This cover closes the underside of a small servo, and its circuit board rests on it. Sizes in mm; z from the servo's base, x towards the output, origin mid-case.

- Meets the middle case at z 4, outline 40.8×20; the case wall there is 1.1 thick, and a screw column fills each inside corner, reaching 2 inwards from the screw's axis.
- Four Ø2 screws at (±18, ±7.6), pan heads Ø3.2×1.3, bearing at z 1.5. Nothing may stand below z 0.
- Board 19.1×17.4 centred at x 9.5, underside z 8.5. Ledges above it stand at x 2.5 and 14.8, from y ±7.9 outwards.
- Motor tags reach down to z 2.4 at x −9.9, y ±4.5.
- A soft lead grommet lies in the seam at the +x end: neck 6.2×3.4, inner flange 8×4.8×1, starting 1.2 inside the end face. It must be gripped.
- Dry indoor use, 100,000 a year.

PA6-GF30, moulded and parted at the seam: the cavity forms the outside and the core forms everything inside.

The floor is 1.5 mm thick, which leaves 0.9 mm under the motor's live tags. A lip 0.5 mm high locates the cover in the case with 0.05 mm of play at its foot.

Four posts rise from the floor to z 8.5, directly under the ledges, so the board is held at its edges without screws. They widen towards the floor for draft.

The screw heads sink into Ø3.4 seats 1.5 mm deep and end 0.2 mm inside the base. The corners stay solid above them, with 2.5 mm under each head to take the clamping.

At the lead, the cover forms the lower half of a notch 3 mm high for the 3.4 mm neck, so closing the case squeezes the rubber. A pocket behind it clears the inner flange.

CAD program (FreeCAD, mm):

```python
"""Bottom cover."""

from math import radians, sqrt, tan

import FreeCAD as App
import Part
from FreeCAD import Vector

CASE_L, CASE_W, CASE_R = 40.8, 20, 1
DRAFT = 0.5
LOWER_SEAM = 4
WALL = 1.1
FLOOR = 1.5
LIP_T = 0.85
LIP_PLAY = 0.05
LIP_DRAFT = 3
BASE_LIP_H = 0.5
ROOT_R = 0.3
EDGE_R, BLEND_R = 0.25, 0.5
SCREW_PITCH = (36, 15.2)
CORNERS = [(x * SCREW_PITCH[0] / 2, y * SCREW_PITCH[1] / 2) for x in (-1, 1) for y in (-1, 1)]
SCREW_SEAT_Z = 1.5
SCREW_SINK = 3.4
SCREW_HOLE = 2.2
COLUMN_R = 2
BOARD_Z = 8.5
LEDGE_X = (2.5, 14.8)
LEDGE_T = 1
LEDGE_Y = 7.9
GROMMET_NECK = (6.2, 3.4)
GROMMET_FLANGE = (8, 4.8)
GROMMET_FLANGE_T = 1
GROMMET_SQUEEZE = 0.2


def narrowed(z):
    """How far the draft has taken each wall in at height z."""
    return abs(z - LOWER_SEAM) * tan(radians(DRAFT))


def outline(corners, z):
    """Closed wire at height z through right-angled corners, each given as (x, y, radius)."""
    points = [Vector(x, y, z) for x, y, r in corners]
    bends = []
    for i, (x, y, r) in enumerate(corners):
        p = points[i]
        back = (points[i - 1] - p).normalize()
        ahead = (points[(i + 1) % len(points)] - p).normalize()
        middle = p + (back + ahead) * (r * (1 - sqrt(0.5)))
        bends.append((p + back * r, middle, p + ahead * r))
    edges = []
    for i, (start, middle, end) in enumerate(bends):
        if corners[i][2] > 0:
            edges.append(Part.Arc(start, middle, end).toShape())
        edges.append(Part.LineSegment(end, bends[(i + 1) % len(bends)][0]).toShape())
    return Part.Wire(edges)


def rectangle(x, y, z, length, width, r=0):
    """Rectangle centred on (x, y) at height z."""
    a, b = length / 2, width / 2
    return outline([(x - a, y - b, r), (x + a, y - b, r), (x + a, y + b, r), (x - a, y + b, r)], z)


def case_plan(z):
    return rectangle(0, 0, z, CASE_L - 2 * narrowed(z), CASE_W - 2 * narrowed(z), CASE_R - narrowed(z))


def room_plan(z, wall, inset=0, height=0, angle=DRAFT):
    """The room inside the walls and between the four screw columns, as drafted from z over the height."""
    taper = abs(height) * tan(radians(angle))
    column = COLUMN_R + inset + taper
    a = CASE_L / 2 - narrowed(z) - wall - inset - taper
    b = CASE_W / 2 - narrowed(z) - wall - inset - taper
    x = SCREW_PITCH[0] / 2 - column
    y = SCREW_PITCH[1] / 2 - column
    r = max(BLEND_R - inset, ROOT_R) - taper
    return outline([
        (a, -y, r), (a, y, r), (x, y, column),
        (x, b, r), (-x, b, r), (-x, y, column),
        (-a, y, r), (-a, -y, r), (-x, -y, column),
        (-x, -b, r), (x, -b, r), (x, -y, column),
    ], z + height)


def drafted(near, far, edge=0):
    """A pad from one plan to the other; its far edges may be rounded."""
    pad = Part.makeLoft([near, far], True, True)
    if edge:
        z = far.Vertexes[0].Z
        pad = pad.makeFillet(edge, [e for e in pad.Edges if all(abs(v.Z - z) < 1e-5 for v in e.Vertexes)])
    return pad


def widening(x, y, z, length, width, height):
    """A rectangular pad that widens by the draft from z over the height."""
    spread = 2 * abs(height) * tan(radians(DRAFT))
    return drafted(rectangle(x, y, z, length, width),
                   rectangle(x, y, z + height, length + spread, width + spread))


def grommet_notch():
    depth = WALL + 0.1
    height = GROMMET_NECK[1] - 2 * GROMMET_SQUEEZE
    notch = Part.makeBox(depth, GROMMET_NECK[0], height,
                         Vector(CASE_L / 2 - depth, -GROMMET_NECK[0] / 2, LOWER_SEAM - height / 2))
    return notch.makeFillet(0.8, [e for e in notch.Edges if e.BoundBox.XLength > WALL])


cover = drafted(case_plan(LOWER_SEAM), case_plan(0), EDGE_R)

# Lip and tray, and four posts that carry the board under its ledges
lip = drafted(room_plan(LOWER_SEAM, WALL, LIP_PLAY),
              room_plan(LOWER_SEAM, WALL, LIP_PLAY, BASE_LIP_H, LIP_DRAFT))
cover = cover.fuse(lip).removeSplitter()
lip_top = LOWER_SEAM + BASE_LIP_H
tray = drafted(room_plan(lip_top, WALL, LIP_PLAY + LIP_T),
               room_plan(lip_top, WALL, LIP_PLAY + LIP_T, FLOOR - lip_top), EDGE_R)
cover = cover.cut(tray)
posts = [widening(x, side * (LEDGE_Y - 0.3 + LEDGE_T / 2), BOARD_Z, LEDGE_T + 0.4, LEDGE_T, FLOOR - BOARD_Z)
         for x in LEDGE_X for side in (-1, 1)]
cover = cover.multiFuse(posts).removeSplitter()

# Notch for the grommet, with room for its inner flange
pocket = widening(CASE_L / 2 - WALL - 0.03 - GROMMET_FLANGE_T, 0, FLOOR,
                  2 * GROMMET_FLANGE_T, GROMMET_FLANGE[0] + 0.4, LOWER_SEAM)
cover = cover.cut(pocket)
cover = cover.cut(grommet_notch())

# Sunk seats for the four screws
for x, y in CORNERS:
    cover = cover.cut(Part.makeCylinder(SCREW_SINK / 2, SCREW_SEAT_Z, Vector(x, y, 0)))
    cover = cover.cut(Part.makeCylinder(SCREW_HOLE / 2, LOWER_SEAM, Vector(x, y, 0)))

result = cover.removeSplitter()
Part.show(result)
```
